Four 34.5 kV bushings pass through the 20 mm mild steel cover of a transformer tank. Three carry 669 A each; one is their neutral. The steel round them must not heat, so that part becomes a separate piece, and the cover is cut to suit.
- The bushings stand in a line, 0, 910, 1,820 and 2,730 mm from the neutral. Their sleeves are 100 mm across.
- On top, the neutral has a welded pad of 280 mm, the others tubes of 194 mm.
- Under each bushing hangs a current transformer on two M10 screws, 130 mm before and behind its centre. They reach 10 mm into the plate. No gas may escape along them.
- The tank's rim begins 170 mm beside the line.
- Vacuum loads the cover with 0.1 N/mm². The front wall is 507 mm before the neutral, and 25 mm braces of S355 steel, which end 155 mm beside the line on the rim's side, cross 535, 1,425, 2,215 and 3,105 mm behind it.
- 60 a year, outdoors.

Mild steel that closes round a single 669 A conductor carries its alternating flux and heats. The insert is therefore 304 stainless, and one strip for all four bushings. The cover then surrounds the whole group, whose currents cancel; four separate discs would leave a ring of mild steel round each conductor.

Braces of S355 from end to end would spoil this. The first three cross the strip between the bushings, and with the cover they would close a steel ring, 300 mm wide and up to 890 mm long, round each 669 A conductor. The braces' designer is therefore asked to make the outer 350 mm of these three in 304 as well, butt-welded to the rest. The outer 305 mm reach across the strip, and 45 mm more keep the butt weld clear of the insert's seam. 304 yields at about 210 N/mm², but even in mid-span vacuum loads the braces with only 190. The insert's own shape doesn't depend on this, and the model below has only the insert.

It is laser-cut, 300 mm wide and 3,070 mm long. That leaves 10 mm beside the 280 mm pad for its weld, and 20 mm to the rim. Corners of 100 mm radius let the seam run round without a sharp notch.

At 20 mm it lies flush with the cover. In the longest bay, 1,030 mm, vacuum gives 0.1 x 1,030² / 12 / (20² / 6) = 133 N/mm², not counting the side wall's help.

The holes are 110 mm, 5 mm clear round each sleeve. The M10 holes are drilled from below after welding, 15 mm deep. The drill's point goes some 2.5 mm further, so about 2.5 mm of plate keeps the gas in, and they must not be drilled deeper to make room for the tap. A bottoming tap cuts 12 mm of thread, and the screws need 10.

The part in build123d (millimetres):

```python
"""Cover insert. z = 0 is its underside; the neutral's centre is at x = 715, y = 525, and y runs from there toward the other three."""

from math import cos, radians, sin
from types import SimpleNamespace as Sizes
from build123d import *

RIGHT = (1, 0, 0)
BACK = (0, 1, 0)
UP = (0, 0, 1)
DOWN = (0, 0, -1)
TANK_L = 4690
MID_Y = TANK_L / 2
RIM_Z = 3770
RIM_T = 20
COVER_Z = RIM_Z + RIM_T
COVER_T = 20
TOP_Z = COVER_Z + COVER_T
HV_X, HV_SPACING, HV_LEAN = -515, 1620, 13
TURRET_L = 157
TURRET_RING_T = 38
RING_T = 24  # thickness of the bushings' pads, faced after welding
LV_X = 715
LV_PITCH = 910
LV_TURRET_L = 110
LV_YS = [MID_Y + k * LV_PITCH for k in (-2, -1, 0, 1)]  # neutral, then the three phases
INSERT_W, INSERT_OVER, INSERT_R = 300, 170, 100  # a non-magnetic strip in the cover carries their pads and turrets
HV_CT, LV_CT = Sizes(d=340, bore=190, h=90, circle=290), Sizes(d=300, bore=120, h=90, circle=260)
CT_THREAD_L = 15
HV = Sizes(flange=440, circle=350, bolts=6, bolt=16, bolt_l=45, flange_t=22, neck=85, hole=186, seal=260, sleeve=170, pocket=570, tail=256, tip=100, core=124,
           length=1016, body=180, shed=300, sheds=13, head=185, glass=70, stem=36, pitch=4, cap=(80, 27))
LV = Sizes(flange=270, circle=235, bolts=4, bolt=12, bolt_l=40, flange_t=17, neck=40, hole=110, seal=165, sleeve=100, pocket=520, tail=156, tip=76, core=62,
           length=326, body=100, shed=175, sheds=7, head=165, glass=60, stem=30, pitch=3.5, cap=(63, 11.5))
SEAT_H = 22
DOME_H = 36
SHIELD_H = 95
LUG_WELL = Sizes(d=56, deep=22, tapped=26)
BARREL_L = 62
PAD_W = 80
PAD_NECK = 5
ADD = Mode.ADD
CUT = Mode.SUBTRACT


def rect(u0, u1, v0, v1, r=0):
    """A rectangle, with corners of radius r."""
    with BuildSketch() as s:
        with Locations(((u0 + u1) / 2, (v0 + v1) / 2)):
            Rectangle(abs(u1 - u0), abs(v1 - v0))
        if r:
            fillet(s.vertices(), r)
    return s.sketch


def prism(sketch, axis, a, b, mode=ADD):
    """Extrudes a sketch from a to b along an axis. Its u and v are y and z for "x", x and z for "y", x and y for "z"."""
    plane, way = {"x": (Plane.YZ.offset(a), RIGHT), "y": (Plane.XZ.offset(-a), BACK), "z": (Plane.XY.offset(a), UP)}[axis]
    extrude(plane.location * sketch, amount=b - a, dir=way, mode=mode)


def rounds(d, axis, a, b, places=((0, 0),), mode=ADD):
    with BuildSketch() as s:
        with Locations(*places):
            Circle(d / 2)
    prism(s.sketch, axis, a, b, mode)


def holes(d, axis, a, b, places=((0, 0),)):
    rounds(d, axis, a, b, places, CUT)


def plate(sketch, axis, t, hole=0, places=()):
    """A flat piece or a length of section, from 0 to t along the axis, with a pattern of holes."""
    with BuildPart() as p:
        prism(sketch, axis, 0, t)
        if hole:
            holes(hole, axis, 0, t, places)
    return p.part


def polar(r, angle, centre=(0, 0)):
    return centre[0] + r * cos(radians(angle)), centre[1] + r * sin(radians(angle))


def circle_of(n, d, start=0):
    return [polar(d / 2, start + 360 * k / n) for k in range(n)]


def facing(way, x=0, y=0, z=0, x_dir=None):
    """The place of a piece whose own z points that way."""
    return Plane((x, y, z), x_dir=x_dir or (BACK if way[0] else RIGHT), z_dir=way).location


HV_AXES = [Pos(HV_X, MID_Y + k * HV_SPACING, TOP_Z) * Rot(0, 0, 180 * (k > 0)) * Rot(HV_LEAN * abs(k), 0, 0) for k in (-1, 0, 1)]
HV_RINGS = [place * Pos(0, 0, TURRET_L) for place in HV_AXES]
LV_RINGS = [Pos(LV_X, y, TOP_Z + LV_TURRET_L * (k > 0)) for k, y in enumerate(LV_YS)]


def insert_outline():
    return rect(LV_X - INSERT_W / 2, LV_X + INSERT_W / 2, LV_YS[0] - INSERT_OVER, LV_YS[-1] + INSERT_OVER, INSERT_R)


for b in (HV, LV):
    b.seat_z = b.neck + b.length
    b.glass_z = b.seat_z + SEAT_H
    b.dome_z = b.glass_z + b.glass
    b.top_z = b.dome_z + DOME_H
    b.nut_z = b.top_z + b.cap[1]
    b.terminal_z = b.nut_z + b.stem / 2
    b.pad_z = b.terminal_z + BARREL_L + PAD_NECK + PAD_W / 2
    b.shield_z = -b.pocket - b.tail
    b.lug_z = b.shield_z - SHIELD_H + LUG_WELL.deep
HV.places = [place * Pos(0, 0, TURRET_RING_T) for place in HV_RINGS]
LV.places = [place * Pos(0, 0, RING_T) for place in LV_RINGS]
LV_CT.places = [facing(DOWN, LV_X, y, COVER_Z, BACK) for y in LV_YS]

with BuildPart() as p:
    add(plate(insert_outline(), "z", COVER_T, LV.hole, [(LV_X, y) for y in LV_YS]))
    holes(10, "z", 0, CT_THREAD_L, [(LV_X + u, y + v) for y in LV_YS for u, v in circle_of(2, LV_CT.circle, 90)])

result = p.part
```
